Three heated strips in an overload release bend towards -x. This part must follow the one that bends least, so that a lever can compare it with the one that bends most.

Datum is the centre of the middle strip's disc when cold. The discs are 3 mm across, 1 mm thick in y, at x -13.5, 0 and 13.5; they can reach 190 °C. Your part touches their +x sides and is urged towards -x with less than 1 N. It travels from 0.6 mm in +x to 3.9 mm in -x.

It rests on seats at height -0.6, round two 2 mm pegs at (-2, 3.6) and (10.5, 3.6) that rise to 0.6. Ribs overhead are at 0.8. The lever turns in it on a 1.6 mm peg at (-7, 3.6). Another slide works below y 0.8, so only what touches the discs may go there; the room ends at y 6.3, where a fixed column stands at x -13.5. Quantity: 500,000 yearly.

Discs at 190 °C rule out polyamide 6, which melts near 220 °C and softens well before. PPS with 40% glass melts at about 280 °C and stays stiff, and it moulds in a plain two-plate tool.

The part is a flat rail 1.2 mm thick, level with the peg tops and 0.2 mm under the ribs. Three arms 1.6 mm wide reach from it to y -0.6, across the full thickness of the discs. Their faces lie at the discs' cold edges, so whichever strip bends least stops the slide.

Two slots, 2.2 mm wide and 6.5 mm long, run on the pegs and cover the whole 4.5 mm of travel. With the pegs 12.5 mm apart, a push on one end arm can't skew it far. The rail is 4.4 mm wide, which leaves 1.1 mm beside each slot. A 1.75 mm hole takes the lever's peg.

The part in CadQuery (millimetres):

```python
"""Follower slide. The brief's datum lies at (0, -21.5, 41.5) here."""

import cadquery as cq

pitch = 13.5
poles = (-pitch, 0, pitch)
head_y = (-24, -22)
disc_d = 3
slide_z = (40.9, 42.1)
slide_travel = (-0.6, 3.9)
follower_y = (-15.7, -20.1)
lever_x = -7
peg_d = 1.6
follower_pin = (lever_x, sum(follower_y) / 2)
follower_guides = [(x, sum(follower_y) / 2) for x in (-2, 10.5)]

thickness = slide_z[1] - slide_z[0]
arm_w = 1.6
arm_x = disc_d / 2 + arm_w / 2
arm_y = (follower_y[1], head_y[1] - 0.1)
guide_x = sum(slide_travel) / 2
guide_length = slide_travel[1] - slide_travel[0] + 2

result = (
    cq.Workplane("XY", origin=(0, 0, slide_z[0]))
    # rail
    .pushPoints([(arm_x, sum(follower_y) / 2)])
    .rect(2 * pitch + arm_w, follower_y[0] - follower_y[1])
    .extrude(thickness)
    # an arm for each pole
    .pushPoints([(x + arm_x, sum(arm_y) / 2) for x in poles])
    .rect(arm_w, arm_y[0] - arm_y[1])
    .extrude(thickness)
    # guide slots
    .pushPoints([(x + guide_x, y) for x, y in follower_guides])
    .rect(guide_length, 2.2)
    .cutBlind(thickness)
    # hole for the lever's peg
    .pushPoints([follower_pin])
    .circle((peg_d + 0.15) / 2)
    .cutBlind(thickness)
)
```
